A light mesh gate swings about a level pivot and must fall shut by itself, yet open at a touch. Alone it would hang partly open. A counterweight between its two side plates corrects that.

- Datum: the pivot. With the gate shut, the weight's axis lies 26 mm behind it and 44 mm above, parallel to it.
- The side plates are aluminium, 3 mm thick and 422 mm apart, each with a 4.5 mm hole on that axis.
- M4 x 12 screws come in through the holes.
- Wanted: 0.14 N m about the pivot with the gate shut, within 0.01 N m.
- The gate swings 80 degrees. At the end, a fixed bar comes within 20 mm of the weight's axis.
- Above the waterline, but splashed with fresh water.
- One for each boat, 200 a year.

The moment fixes the mass: 0.14 N m / (9.81 x 0.026 m) = 0.55 kg. Spread over the full 422 mm between the plates, that much aluminium is a round bar of 25 mm, a stock size. It weighs 0.56 kg and gives 0.143 N m.

A steel bar would be thinner, about 15 mm, but wet steel against aluminium plates invites corrosion. Room is no reason to change, as the 25 mm bar still passes the fixed bar by about 7 mm.

The bar is 6063-T6, sawn square to 422 mm, so it also spaces the side plates. Each end is drilled and tapped M4, 12 mm deep. The screw passes 3 mm of plate and enters 9 mm, more than twice its diameter, without touching the bottom. Being round, the bar balances the same however it is turned when the screws are tightened. It is powder coated against the splashes.

CAD program (CadQuery, mm):

```python
"""Gate weight. The origin is the middle of one end, not the pivot; z runs along the bar's axis."""

import cadquery as cq

BUSH_T = 1
GATE_T = 3
GATE_PLAY = 3
WEIGHT_D = 25
WEIGHT_TAP = 12
GATE_SLEEVE = (6.5, 20, 18, 2)
BASKET_HALF = 232
BAR = 12

MOUTH_X = BASKET_HALF - BAR
GATE_HALF = MOUTH_X - GATE_SLEEVE[3] - GATE_PLAY - BUSH_T
GATE_SPAN = 2 * (GATE_HALF - GATE_T)

weight = (
    cq.Workplane("XY")
    .circle(WEIGHT_D / 2)
    .extrude(GATE_SPAN)
    .faces("<Z")
    .workplane()
    .hole(4, WEIGHT_TAP)
    .faces(">Z")
    .workplane()
    .hole(4, WEIGHT_TAP)
)

result = weight
```
